Design the foot of a robot arm; it joins the first joint's drive to the stand. Heights count from the mounting face. The stand has four M8 threads on a 118 mm square and two 6 mm dowels 132 mm apart on its centreline. In its middle is a hole of 80 to 120 mm, through which the cable comes up. The drive's 126 mm flange rests at 94.5 mm, held from above by 28 M3 screws in steel inserts (M5 outside, 8 long) on a 120 mm circle, with a 4 mm dowel between two of them. Below the flange the drive is 100 mm across and reaches down to 33 mm. The turning link above is 142 mm across and starts at 129 mm; a dust seal 130.6 mm across sits under it. From below, a 119.2 mm round cover with six M3 screws on a 110 mm circle carries a connector, all of which stays above the mounting face. The arm tilts or twists the foot with up to 459 N m. Dust and splashes; 1,000 a year.

The drive needs a hollow body with a narrow seat above and a narrow ledge below. The room inside is 133 mm across, wider than its openings of 100 and 102, so it is cast in A356 round a sand core, in a metal die that suits 1,000 a year. Seats and holes are then machined.

The column is 142 mm across to match the link, with a 4.5 mm wall: 459 N m gives 459,000 / (π × 68.75² × 4.5) = 7 MPa. The seat is 10 mm thick, enough for the 8 mm inserts. At 4.2 kN each and a friction of 0.15 the screws hold 1,060 N m.

The foot is 144 mm square. That leaves 3 mm of metal on both sides of each dowel hole, between the cover's 120 mm recess and the edge. Each corner is scalloped down to 13 mm, so that an M8 head sits clear of the column. The recess is 14 mm deep and keeps cover and connector off the stand. A short groove in the top rim marks the joint's zero.

CAD program (FreeCAD, mm):

```python
"""Base."""

import math
import FreeCAD as App
import Part
from FreeCAD import Vector

J1_BAND = 135
BAND_W = 12
BAND_D = 142
RUNNING_GAP = 0.6
FACE = -BAND_W / 2 - RUNNING_GAP  # of the link that houses a drive, from the middle of the band
SEAL_FLOOR, SEAT_T = -10, 10
TICK_D, TICK_DEPTH, TICK_L = 3, 0.7, 4  # zero marks beside each band
LEAD_IN = 0.4
PLATE_W, PLATE_T, PLATE_CORNER, PLATE_FILLET = 144, 19, 15, 2
PLATE_FALL = 1.5  # draft of its top, from the column to a corner
BOLT_SQUARE, BOLT_SEAT, SCALLOP_D, SCALLOP_R = 118, 13, 56, 102.5  # each corner is scalloped for its bolt
BASE_WALL, BASE_DOWEL_R = 4.5, 66
WELL_R, WELL_DEPTH, WELL_OPENING, WELL_LEDGE, WELL_SCREW_R = 60, 14, 51, 9, 55


class Drive:
    """One size of joint drive. Z is its axis, from the middle of the band toward the output."""

    def __init__(self, out_r, gear_r, bolt_r, gear_bolts, seat_pin, race_w, plate_t, housing_r):
        self.bolt_r = bolt_r
        self.gear_bolts = gear_bolts
        self.seat_pin = seat_pin
        self.plate_t = plate_t
        self.housing_r = housing_r
        self.race_top = SEAL_FLOOR - 0.5
        self.hat_top = self.race_top - race_w
        self.hat_under = self.hat_top - HAT_T
        self.seat = self.hat_under - plate_t
        self.skirt_r = out_r + 0.8
        self.seal_r = self.skirt_r + 2.5
        self.mouth_r = max(gear_r + 0.4, out_r - 1)


HAT_T = 4
INSERT_M = 5
SIZE_32 = Drive(out_r=62, gear_r=63, bolt_r=60, gear_bolts=28, seat_pin=(4, 12), race_w=21, plate_t=5, housing_r=50)
METRIC = {3: (0.5, 3.4), 5: (0.8, 5.5), 8: (1.25, 9)}  # pitch, clearance hole
UP, DOWN = Vector(0, 0, 1), Vector(0, 0, -1)
BASE_TURN = 45  # the base parts across two corners of its plate


def polar(r, angle, z=0):
    return Vector(r * math.cos(math.radians(angle)), r * math.sin(math.radians(angle)), z)


def circle_of(r, count, z, start=0):
    return [polar(r, start + 360 * k / count, z) for k in range(count)]


def chamfered(corners):
    """A closed outline of corners (r, z) or (r, z, chamfer), with the chamfers put in."""
    points = []
    for before, corner, after in zip(corners[-1:] + corners, corners, corners[1:] + corners[:1]):
        steps = [(other, corner[2] / math.dist(corner[:2], other[:2])) for other in (before, after)] if len(corner) > 2 else [(corner, 0)]
        points += [(corner[0] + (other[0] - corner[0]) * t, corner[1] + (other[1] - corner[1]) * t) for other, t in steps]
    return points


def revolved(corners):
    """The half section, revolved about Z."""
    points = [Vector(r, 0, z) for r, z in chamfered(corners)]
    return Part.Face(Part.makePolygon(points + points[:1])).revolve(Vector(0, 0, 0), UP, 360)


def drilled(at, along, r, depth, mouth):
    """What a drill or tap takes away."""
    cutter = revolved([(0, -0.3), *mouth, (r, depth), (0, depth + 0.6 * r)])
    cutter.Placement = App.Placement(at, App.Rotation(UP, along))
    return cutter


def tapped(at, along, m, length):
    """A thread of that length, drilled two pitches deeper."""
    pitch = METRIC[m][0]
    r = round(m - pitch, 1) / 2
    return drilled(at, along, r, length + 2 * pitch, [(m / 2, -0.3), (m / 2, length), (r, length)])


def tapped_through(at, along, m, wall):
    return tapped(at, along, m, wall + 2 * METRIC[m][0] + 0.2)


def clear(at, along, m, length):
    d = METRIC[m][1]
    return drilled(at, along, d / 2, length, [(d / 2, -0.3)])


def reamed(at, along, d, length):
    return drilled(at, along, d / 2, length, [(d / 2, -0.3)])


def end_bore(d):
    """A seat has the lip seal's recess, room for the gear and an H7 pilot."""
    bore = revolved([(0, FACE + 1), (d.seal_r + LEAD_IN + 1, FACE + 1), (d.seal_r, FACE - LEAD_IN), (d.seal_r, SEAL_FLOOR), (d.mouth_r, SEAL_FLOOR), (d.mouth_r, d.seat),
                     (d.housing_r, d.seat, LEAD_IN), (d.housing_r, d.seat - SEAT_T - 1), (0, d.seat - SEAT_T - 1)])
    return bore.translated(Vector(0, 0, J1_BAND))


def end_holes(d):
    z = J1_BAND + d.seat
    threads = [tapped_through(at, DOWN, INSERT_M, SEAT_T) for at in circle_of(d.bolt_r, d.gear_bolts, z, 180 / d.gear_bolts - BASE_TURN)]
    return [*threads, reamed(polar(d.bolt_r, 180 - BASE_TURN, z), DOWN, d.seat_pin[0], 9.5 - d.plate_t)]


def base_bolts(z):
    return circle_of(BOLT_SQUARE / math.sqrt(2), 4, z)


def base_under_holes():
    """Four M8 bolts and two dowels to the stand, and the screws of the cover."""
    return [*(clear(at, UP, 8, BOLT_SEAT + 1) for at in base_bolts(0)),
            *(reamed(at, UP, 6, 9) for at in circle_of(BASE_DOWEL_R, 2, 0, BASE_TURN)),
            *(tapped(at, UP, 3, 6) for at in cover_screws(WELL_DEPTH))]


def base_outside():
    plate = Part.makeBox(PLATE_W, PLATE_W, PLATE_T, Vector(-PLATE_W / 2, -PLATE_W / 2, 0))
    plate = plate.makeFillet(PLATE_CORNER, [e for e in plate.Edges if e.BoundBox.ZLength > PLATE_T / 2])
    plate = plate.rotated(Vector(0, 0, 0), UP, BASE_TURN)
    column_r = BAND_D / 2
    fall = revolved([(column_r, PLATE_T), (SCALLOP_R, PLATE_T - PLATE_FALL), (SCALLOP_R, PLATE_T + 1), (column_r, PLATE_T + 1)])
    column = revolved([(0, 1), (column_r + 0.8, 1), (column_r + 0.8, PLATE_T), (column_r, PLATE_T + PLATE_FILLET), (column_r, J1_BAND + FACE), (0, J1_BAND + FACE)])
    return plate.cut(fall).fuse(column).removeSplitter()


def base_room():
    r, floor, roof = BAND_D / 2 - BASE_WALL, WELL_DEPTH + WELL_LEDGE, J1_BAND + SIZE_32.seat - SEAT_T
    return revolved([(0, floor), (r, floor, 3), (r, roof, 3), (0, roof)])


def cover_screws(z):
    return circle_of(WELL_SCREW_R, 6, z, 30 - BASE_TURN)


base = base_outside()
base = base.cut(base_room())
base = base.cut(end_bore(SIZE_32))
base = base.cut(Part.makeCylinder(WELL_R, WELL_DEPTH + 1, Vector(0, 0, -1)))
base = base.cut(Part.makeCylinder(WELL_OPENING, WELL_DEPTH + WELL_LEDGE + 1))
for at in circle_of(SCALLOP_R, 4, BOLT_SEAT):
    base = base.cut(Part.makeCylinder(SCALLOP_D / 2, PLATE_T, at))

# Where the cutter of the zero mark enters the rim
tick_at = polar(BAND_D / 2 + TICK_D / 2 - TICK_DEPTH, -BASE_TURN, J1_BAND + FACE)
base = base.cut(Part.makeCylinder(TICK_D / 2, 2 * TICK_L, tick_at - Vector(0, 0, TICK_L)))

for hole in end_holes(SIZE_32) + base_under_holes():
    base = base.cut(hole)

result = base.removeSplitter()
Part.show(result)
```
